- Links the springs of a battery latch to the cross pin that pulls the cover down.
- Datum: axis of the cross pin, 3 mm in diameter; z up, x outward from the battery, y along the pin.
- Two springs, 6 mm in diameter, stand at y = ±3.1 and push down on this part at z = -21.7.
- It slides in a case 19.4 mm (y) x 8.4 mm (x) inside, with 0.8 mm corner radii, and is pushed in from below, pin end first.
- The case's roof, 14.6 mm wide, lies between z = -8.8 and -8.
- A strike 12.7 mm wide hooks the pin at its middle.
- A lever pin crosses below, its top at z = -25 with the latch shut.
- The cover's side is at x = -3.8.
- Pull: 131 N lasting, 150 N at worst.
- Vibration, damp.
- 8,000 are needed yearly.

The springs push on a foot and the pin sits above the case's roof, so the part is a U whose legs pass the roof on both sides. I fold it from 1.5 mm stainless 304 in a progressive die.

It is 18 mm wide outside and 15 mm inside, which leaves 0.2 mm a side at the roof. The foot is the weak place. Each spring bears 5.15 mm inside the middle of a leg: 75 N x 5.15 mm on a section 7.2 x 1.5 mm gives about 143 MPa. With 1.2 mm sheet this would pass 220 MPa, above the yield strength of annealed 304.

The legs are 7.2 mm deep, so the case guides them. They widen to eyes 7.6 mm across, with 3.1 mm holes for the pin. The eyes must pass through the case too, and clear its round corners by 0.39 mm.

The foot's underside is at z = -23.2. That leaves 1.8 mm above the lever pin, so the springs carry the load.

The part in FreeCAD (millimetres):

```python
"""Drawbar. The axis of the cross pin, the brief's datum, lies at x = 6.8, z = 19.5 here."""

import FreeCAD as App
import Part
from FreeCAD import Vector

CRANK_Z = -7
DRAW_X, DRAW_Z, DRAW_W, DRAW_DEEP, DRAW_EYE, DRAW_T = 6.8, 19.5, 18, 7.2, 3.8, 1.5  # the cross pin and the drawbar, whose eyes pass through the spring case
CASE_TOP = 11.5
RIVET_D = 3
RIVET_PLAY = 0.1
TAKE_UP = 1.8
SPRING_Z = CRANK_Z + RIVET_D / 2 + TAKE_UP + DRAW_T


def round_bottom(shape, z, radius):
    """Fillet the edges along X at height z."""
    edges = []
    for edge in shape.Edges:
        a, b = edge.Vertexes[0].Point, edge.Vertexes[-1].Point
        if abs(a.z - z) < 1e-4 and abs(b.z - z) < 1e-4 and abs(a.y - b.y) < 1e-4:
            edges.append(edge)
    return shape.makeFillet(radius, edges)


r = DRAW_DEEP / 2
bottom = SPRING_Z - DRAW_T
y = -DRAW_W / 2

legs = Part.makePolygon([
    Vector(DRAW_X - DRAW_EYE, y, DRAW_Z),
    Vector(DRAW_X - r, y, CASE_TOP),
    Vector(DRAW_X - r, y, bottom),
    Vector(DRAW_X + r, y, bottom),
    Vector(DRAW_X + r, y, CASE_TOP),
    Vector(DRAW_X + DRAW_EYE, y, DRAW_Z),  # the legs widen to their eyes
])
eye = Part.Arc(
    Vector(DRAW_X + DRAW_EYE, y, DRAW_Z),
    Vector(DRAW_X, y, DRAW_Z + DRAW_EYE),
    Vector(DRAW_X - DRAW_EYE, y, DRAW_Z),
).toShape()
part = Part.Face(Part.Wire(legs.Edges + [eye])).extrude(Vector(0, DRAW_W, 0))
part = round_bottom(part, bottom, 2 * DRAW_T)

inside = Part.makeBox(
    3 * DRAW_EYE,
    DRAW_W - 2 * DRAW_T,
    DRAW_Z + 2 * DRAW_EYE - SPRING_Z,
    Vector(DRAW_X - 1.5 * DRAW_EYE, y + DRAW_T, SPRING_Z),
)
inside = round_bottom(inside, SPRING_Z, DRAW_T)
pin = Part.makeCylinder((RIVET_D + RIVET_PLAY) / 2, 2 * DRAW_W, Vector(DRAW_X, -DRAW_W, DRAW_Z), Vector(0, 1, 0))

result = part.cut(inside).cut(pin)
Part.show(result)
```
